A water jet rotor spins under a fixed cap on an underwater robot. This housing hangs from the cap and carries the rotor's bearings in grease. Heights are above the ship's hull, in mm.

- Cap: 56 diameter, underside at 108; four M5 screws on a 43 circle, tips at 100. It presses on the seal carrier and must not touch the housing.
- Seal carrier: 31.95 diameter, from 92 upward; O-ring at 97.5; leak outlet at 103.5, which must reach the sea.
- Bearings: three 15 × 32 × 9, stacked from 65 to 92. Their outer rings are clamped by the carrier.
- Rotor hub: 36 diameter, top at 53.5; its 20 neck runs up to 65 through a 20 × 30 × 7 seal.
- Water pressure, 220 bar, pushes the rotor down with 1.7 kN; up to 400 rpm. It also pushes the seal carrier down with 3.9 kN, through a 10 × 18 seal that rests on the carrier.
- Sea pressure 15 bar. 60 a year.

The bearings must be clamped whatever their exact width, so the housing ends at 107, 1 mm below the cap. The cap's force then goes through carrier and bearings to a shoulder at 65. That shoulder, from 26 to 32 mm diameter, takes the water's 5.6 kN, from rotor and carrier together, at about 20 MPa, and each screw about 1.4 kN. The screws must be tightened beyond that, or the cap lifts off the carrier.

All three bearings and the carrier's O-ring share one 32 mm bore. Above 100 it opens to 33 mm. The 3 mm weep hole lies in this wider mouth, so the O-ring passes it without being cut on its edge.

A 30 mm bore at the lower end takes the neck's seal. The end face at 55 clears the turning hub by 1.5 mm.

The outside matches the cap's 56 mm, which leaves at least 2.5 mm between the M5 threads and the bore. It is turned from 316, with the screw and weep holes drilled in a jig.

The model, in CadQuery:

```python
"""Swivel barrel. Packed with grease. Two of its three 7002 bearings share the 1.7 kN of the pressure, the third faces them. The carrier's O-ring passes the weep hole in a wider mouth."""

import math
import cadquery as cq

PITCH = {3: 0.5, 4: 0.7, 5: 0.8, 6: 1, 8: 1.25, 10: 1.5}


def polar(r, angle):
    return r * math.cos(math.radians(angle)), r * math.sin(math.radians(angle))


def circle_of(r, count, start=0):
    return [polar(r, start + 360 * k / count) for k in range(count)]


def tapped(size, depth):
    """A tapped hole: blind ones are drilled three pitches deeper."""
    r = (size - PITCH[size]) / 2
    end = depth + 3 * PITCH[size]
    return (
        cq.Workplane("XZ")
        .polyline([(0, 0), (size / 2, 0), (size / 2, -depth), (r, -depth), (r, -end), (0, -end - 0.6 * r)])
        .close()
        .revolve(360, (0, 0), (0, 1))
    )


SWIVEL_D = 56
SWIVEL_SPLIT = 107
SWIVEL_END = 55
SWIVEL_SCREWS = circle_of(21.5, 4, 45)
SWIVEL_BEARING_ZS = (65, 74, 83)
WEEP_Z = 103.5

SWIVEL_BARREL = [(15, SWIVEL_END), (SWIVEL_D / 2, SWIVEL_END), (SWIVEL_D / 2, SWIVEL_SPLIT), (16.5, SWIVEL_SPLIT), (16.5, WEEP_Z - 2), (16, WEEP_Z - 3.5),
                 (16, SWIVEL_BEARING_ZS[0]), (13, SWIVEL_BEARING_ZS[0]), (13, SWIVEL_END + 7.3), (15, SWIVEL_END + 7.3)]

piece = (
    cq.Workplane("XZ")
    .polyline(SWIVEL_BARREL)
    .close()
    .revolve(360, (0, 0), (0, 1))
    .faces(">Z").edges().chamfer(0.5)
    .faces("<Z").edges(cq.selectors.RadiusNthSelector(-1)).chamfer(3)
    .faces("<Z").edges(cq.selectors.RadiusNthSelector(0)).chamfer(0.5)
)

screw_hole = tapped(5, 15)
for x, y in SWIVEL_SCREWS:
    piece = piece.cut(screw_hole.translate((x, y, SWIVEL_SPLIT)))

weep_hole = cq.Workplane("YZ", origin=(SWIVEL_D / 2, 0, WEEP_Z)).circle(3 / 2).extrude(-13)

result = piece.cut(weep_hole)
```
